Needed: the disc that closes the top of a heat press's swinging sleeve and links the head to its height screw.

1. The steel sleeve's bore is 81 mm. The disc's top is level with the sleeve's end, and it never has to come out.
2. The screw stands on the sleeve's axis and passes through with a 15 mm journal, 21.2 mm long. A thrust bearing 9 mm high, 28 mm outside and 15 mm in bore (16 mm in the washer against the disc), shares that length under the disc and carries the head's weight.
3. A 24 mm washer on top takes the pressing force: 8 kN at worst, pulling the disc upward against it.
4. The sleeve alone is to guide the head; the screw must not be bent sideways.
5. Yearly need: 2,000.

This is a plate held at its rim and loaded at its middle. The journal's 21.2 mm, less the 9 mm bearing, leaves 12.2 mm, so I use a 12 mm disc and keep 0.2 mm of end play.

Across the centre line, half the load, 4 kN, acts on a lever of about 19 mm. The section there is (80.9 - 16) x 12² / 6 = 1,560 mm³, which gives about 50 MPa on average. At the hole's edge the plate formulas give a peak of about 120 MPa, half of S235's yield of 235 MPa. S235 is ample, and it welds readily into the sleeve. The washer bears on 251 mm², or 32 MPa.

The disc is turned from bar to 80.9 mm, an easy fit in the bore, with 1 mm chamfers on the outer edges. The hole is 16 mm, leaving the journal about 0.5 mm free all round. The screw can then find its own line while the sleeve takes the bending.

CAD program (FreeCAD, mm):

```python
"""Sleeve cap."""

import FreeCAD as App
import Part
from FreeCAD import Vector

SLEEVE_BORE = 81
CAP_T = 12
CAP_D = SLEEVE_BORE - 0.1
SCREW_JOURNAL = 15
CAP_HOLE = SCREW_JOURNAL + 1  # the screw floats in the cap, so that the sleeve takes all the bending
edge = 1

cap = Part.makeCylinder(CAP_D / 2, CAP_T)
rims = [e for e in cap.Edges if isinstance(e.Curve, Part.Circle)]
cap = cap.makeChamfer(edge, rims)
hole = Part.makeCylinder(CAP_HOLE / 2, CAP_T + 2, Vector(0, 0, -1))

result = cap.cut(hole)
Part.show(result)
```
